To set the tilt of a wafer chuck within microns, three jacks on a 190 mm circle carry its housing above an iron table; with three chucks a machine and 40 machines a year that makes 360. Measured up from the table, the housing's stainless steel collar runs from 13 to 33 mm and has an M20 × 1 thread for each jack, a fixed shoulder screw 10 mm in diameter stands on the jack's axis, and disc springs on top of the collar press it down with an estimated 860 N. The jack is turned from the side with the chuck in place, where the housing's barrel begins 20 mm from its axis; grinding adds 300 N up to 150 mm from the chuck's axis, and everything is wet with slurry.

One degree of turn on the 1 mm pitch lifts the collar by 1 / 360 mm, or 2.8 µm, which is fine enough to set a wafer's plane. The thread runs in stainless steel under load, where a stainless screw would tend to seize. Aluminium bronze CuAl10 does not, and it stands the water.

The screw is turned from 24 mm hexagon bar. The hexagon stays as a foot 10 mm high, so an open spanner reaches it in the 13 mm under the collar, and it spreads the load on the table. A 3 mm neck above it gives the thread its run-out.

A 10.2 mm bore lets the shoulder screw through, so the springs pull exactly where the jack pushes. With the load toward one screw, that one carries 860 + 300 × (150 + 47.5) / 142.5 = 1276 N besides the chuck's weight. On the neck, 18 mm outside, this is 1276 / 173 = 7.4 MPa.

The part in CadQuery (millimetres):

```python
"""Tilt screw."""

from math import cos, radians
import cadquery as cq

TILT_HIGH = 31
TILT_THREAD, TILT_HEAD, TILT_NECK, TILT_BORE = (20, 1), (24, 10), 13, 10.2


def make_tilt_screw():
    """A jack that is turned by a spanner from the side, with the chuck in place; the springs over it keep its thread and foot tight."""
    (flats, head), r = TILT_HEAD, TILT_THREAD[0] / 2
    return (
        cq.Workplane("XY")
        .polygon(6, flats / cos(radians(30)))
        .extrude(head)
        .faces(">Z").workplane()
        .circle(r - 1)
        .extrude(TILT_NECK - head)
        .faces(">Z").workplane()
        .circle(r)  # M20 x 1
        .extrude(TILT_HIGH - TILT_NECK)
        .faces(">Z").edges()
        .chamfer(1)
        .faces(">Z").workplane()
        .hole(TILT_BORE)
    )


result = make_tilt_screw()
```
